If a picking robot's arm overruns at top speed, with 41 J in arm and motor, this part must stop it and give way itself, so that the gearbox and the cast wall survive. It stands on a machined 27 mm spot of an aluminium wall that is 16 mm thick at the thinnest, with the gearbox flange behind; measured from that spot, the 40 mm thick arm passes from 14 to 54 mm and strikes an elastic sleeve, 28 mm across and 20 mm long with its bore made to order, whose middle is 33 mm out and which takes about 9 J. The arm meets it on a lever of 46 to 49 mm, where the motor's rated 140 N m must do no harm, and the post must yield between 7 and 11 kN. Fitters replace it with a spanner; 1,200 are needed a year.

The post is a fuse, so it needs a steel that folds a long way without snapping. S355 does, and the post is turned in one piece with its thread.

The neck is 14 mm thick and starts at the end of a 12 mm foot, 21 mm from the middle of the sleeve. Bar over 16 mm thick is sure of 345 MPa, so it folds at 14³ / 6 x 345 MPa / 21 mm = 7.5 kN; stronger bars of the grade take it toward 11. Rated torque brings 140 N m / 46 mm = 3.0 kN, below the 4.4 kN at which the surface first yields. The remaining 32 J bend it by 3 to 4 mm at the sleeve.

The foot is 26 mm across, to spread the load on the aluminium, and ends 2 mm short of the arm's side. An M12 thread reaches 15 mm into the wall and stops before the gearbox flange. Two flats, 22 mm apart, take the spanner. Beads of 16 mm at both ends of the sleeve keep it in place.

The part in CadQuery (millimetres):

```python
"""Stop post. Its thread draws the wide foot onto the wall; the buffer is pushed over the outer bead, against the inner."""

import cadquery as cq

STOP_D, STOP_FOOT_L, STOP_FLATS, STOP_FLATS_L, STOP_CORE_D, STOP_BEAD = 26, 12, 22, 7, 14, (16, 3)
STOP_NECK_L, STOP_ROOT_R = 11, 1.5
STOP_THREAD, STOP_THREAD_L, STOP_RELIEF = 12, 15, (9.5, 2.65)
BUFFER_L = 20
STOP_BUFFER_Z = STOP_FOOT_L + STOP_NECK_L

# z = 0 lies on the wall
foot, core, bead, end, collar = STOP_D / 2, STOP_CORE_D / 2, STOP_BEAD[0] / 2, STOP_BUFFER_Z + BUFFER_L, STOP_BUFFER_Z
relief, thread = STOP_RELIEF[0] / 2, STOP_THREAD / 2

post = (
    cq.Workplane("XZ")
    .moveTo(0, end + STOP_BEAD[1])
    .lineTo(core, end + STOP_BEAD[1])
    .lineTo(bead, end + 1)
    .lineTo(bead, end)
    .lineTo(core, end)
    .lineTo(core, collar)
    .lineTo(bead, collar)
    .lineTo(bead, collar - 1)
    .lineTo(core, collar - STOP_BEAD[1])
    .lineTo(core, STOP_FOOT_L + STOP_ROOT_R)
    .tangentArcPoint((core + STOP_ROOT_R, STOP_FOOT_L), relative=False)
    .lineTo(foot, STOP_FOOT_L)
    .lineTo(foot, 0)
    .lineTo(relief, 0)
    .lineTo(relief, -STOP_RELIEF[1])
    .lineTo(thread, -STOP_RELIEF[1])
    .lineTo(thread, thread - relief - STOP_THREAD_L)
    .lineTo(relief, -STOP_THREAD_L)
    .lineTo(0, -STOP_THREAD_L)
    .close()
    .revolve(360, (0, 0), (0, 1))
)

# spanner flats
flats = (
    cq.Workplane("XY", origin=(0, 0, STOP_FOOT_L))
    .pushPoints([(0, side * (STOP_FLATS + STOP_FLATS_L) / 2) for side in (-1, 1)])
    .rect(STOP_D, STOP_FLATS_L)
    .extrude(-STOP_FLATS_L)
)

result = post.cut(flats)
```
